- Joint block between a swivelling arm and the tilting bracket of a 3.2 kg touch screen.
- Datum: the vertical swivel axis at the block's underside; x toward the screen.
- Below: a 32 mm thrust washer on an arm end of the same width. An M8 screw on the swivel axis enters by 9.3 mm.
- Behind: a post whose surface is 25.3 mm from the swivel axis. The block's rear must swing past it.
- Tilt axis: horizontal, at x = 23, 20 mm up, with an M8 screw through it.
- Bracket: two cheeks with inner faces 27 mm apart. A nylon washer, 24 × 2 mm, rubs inside each, pressed with 950 N, and must stay centred.
- The bracket's cross plate has its back 40 mm from the tilt axis. Tilting down must stop at 25°, before the screen pinches its cable.
- The tilt joint holds 4.1 N m.
- 300 a year; wiped with ethanol.

Two axes at right angles and a stop have to sit in one small block. I mill it from 6061-T6, 25.4 mm thick, as one side profile with holes from three directions, and powder-coat it black.

Each side has a seat 24.5 mm across and 1.2 mm deep. The washers stay centred and stand 0.8 mm proud: 25.4 - 2.4 + 4 = 27 mm, the cheeks' spacing. The cheeks therefore rub on nylon only. The profile rises 13 mm above the tilt axis to surround the seats.

The front runs down to a chin at x = 54.6, 6.9 mm below the underside. With the bracket 25° down, the cross plate's back meets this edge. The chin drops below the underside only from x = 26, clear of the arm's 16 mm radius.

The heel ends 17 mm behind the swivel axis. Its corner sweeps √(17² + 12.7²) = 21.2 mm and passes the post with 4 mm to spare. The M8 thread below is 11.5 mm deep.

The part in OpenSCAD (millimetres):

```openscad
// Knuckle.

$fn = 96;

M8 = [8, 1.25];
M8_DRILL = 6.8;
KNUCKLE_W = 25.4;
PIVOT = [23, 20];
BRACKET_REACH = 40;
TILT_WASHER_D = 24;
WASHER_SEAT = 1.2;
TILT_DOWN = 25;
eps = 0.01;

function polar(r, angle) = r * [cos(angle), sin(angle)];
function unit(v) = v / norm(v);
function xy(p) = [p[0], p[1]];

// The arc that rounds the outer corner p, counterclockwise from a to b.
function rounded(a, p, b, r) =
    let (
        u = unit(a - p),
        v = unit(b - p),
        half = acos(u * v) / 2,
        centre = p + unit(u + v) * r / sin(half),
        start = atan2(-u[1], -u[0]) - 90,
        turn = 180 - 2 * half,
        steps = ceil($fn * turn / 360)
    )
    [for (i = [0 : steps]) centre + polar(r, start + turn * i / steps)];

// A face from corners [u, v] or [u, v, radius], counterclockwise.
module outline(points) {
    n = len(points);
    polygon([
        for (i = [0 : n - 1])
            let (p = points[i])
            each len(p) == 3
                ? rounded(xy(points[(i + n - 1) % n]), xy(p), xy(points[(i + 1) % n]), p[2])
                : [p]
    ]);
}

// A tapped hole going up from the origin, with a drill point at its end.
module tapped(thread, drill, length, depth) {
    translate([0, 0, -eps])
        cylinder(d = thread[0], h = length + eps);
    translate([0, 0, -eps])
        cylinder(d = drill, h = depth + eps);
    translate([0, 0, depth - eps])
        rotate_extrude()
            polygon([[0, 0], [drill / 2, 0], [drill / 2, eps], [0, eps + drill / 2 / tan(59)]]);
}

CHIN = PIVOT + polar(BRACKET_REACH, -TILT_DOWN) + polar(11, -90 - TILT_DOWN);
KNUCKLE_SIDE = [
    [-17, 0], [26, 0], CHIN,
    [36, PIVOT[1] + 13, 12], [17, PIVOT[1] + 13, 10], [-17, 12, 3]
];

module knuckle() {
    difference() {
        rotate([90, 0, 0])
            linear_extrude(height = KNUCKLE_W, center = true)
                outline(KNUCKLE_SIDE);

        // pivot hole
        translate([PIVOT[0], 0, PIVOT[1]])
            rotate([90, 0, 0])
                cylinder(d = 8.2, h = KNUCKLE_W + 1, center = true);

        tapped(M8, M8_DRILL, 11.5, 13.5);

        // washer seats
        for (s = [-1, 1])
            translate([PIVOT[0], s * KNUCKLE_W / 2, PIVOT[1]])
                rotate([90, 0, 0])
                    cylinder(d = TILT_WASHER_D + 0.5, h = 2 * WASHER_SEAT, center = true);
    }
}

knuckle();
```
